The side wall of our flameproof tank is folded into 25 hollow upright ribs at a pitch of 69 mm. Under the 1.5 MPa water test the ribs could tilt like the folds of a bellows. Please design a member that holds them at their pitch, inside the wall and at the middle of its 688 mm height.

Seen from inside, each rib is an open mouth, 44 mm wide with its rounded edges, and the flat lands between are 25 mm wide. At each end of the wall a backing plate, 5 mm thick and 500 mm high, lies on the lands; these two plates begin at x = ±783 from the wall's middle.

The end thrust stretches the shell lengthwise by about 0.26 mm per metre (1.04 MN on some 18,800 mm² of steel), and the member stretches with it. Warm air must still sink through the ribs, which cool the transformer. There is 30 mm of room inward from the lands. 600 a year.

What the ribs lack is a straight line of steel along the wall. A flat strip across their mouths, welded to each land it crosses, gives them that: a rib can tilt only if its neighbouring lands move apart or together, and the strip stops them.

It is 1,563 mm long, 3 mm less than the distance between the two backing plates. The whole 1,566 mm would leave no play for the saw cut or the places of the plates, and no root gap for the end welds. The 3 mm give a gap of 1.5 mm at each end, backed by the land behind it. With the plates' thickness of 5 mm it lies flush with them, and once the gaps are welded up the line of steel continues to the ends of the wall.

The tank's pressure acts on both faces of the strip, so it isn't bent across the mouths. It also shares the shell's stretch: 0.00026 × 210,000 = 55 MPa, or about 14 kN on 50 × 5 mm. S355 carries that easily.

The strip is 50 mm high, so it covers only 50 of the 688 mm of each mouth, and air passes above and below it. Flat bar sawn to length needs no other work before welding.

The part in CadQuery (millimetres):

```python
"""Wall tie. Runs from doubler to doubler across the ribs, which would otherwise tilt like the folds of bellows."""

import cadquery as cq

TANK_L = 1806  # between the flanges
WALL_T = 5
WALL_TIE_W = 50
DOUBLER_W = 120
ROOT_GAP = 1.5  # at each end, for the weld to the doubler
length = TANK_L - 2 * (DOUBLER_W + ROOT_GAP)
width = WALL_TIE_W
thickness = WALL_T

result = cq.Workplane("XY").box(length, width, thickness, centered=(True, True, False))
```
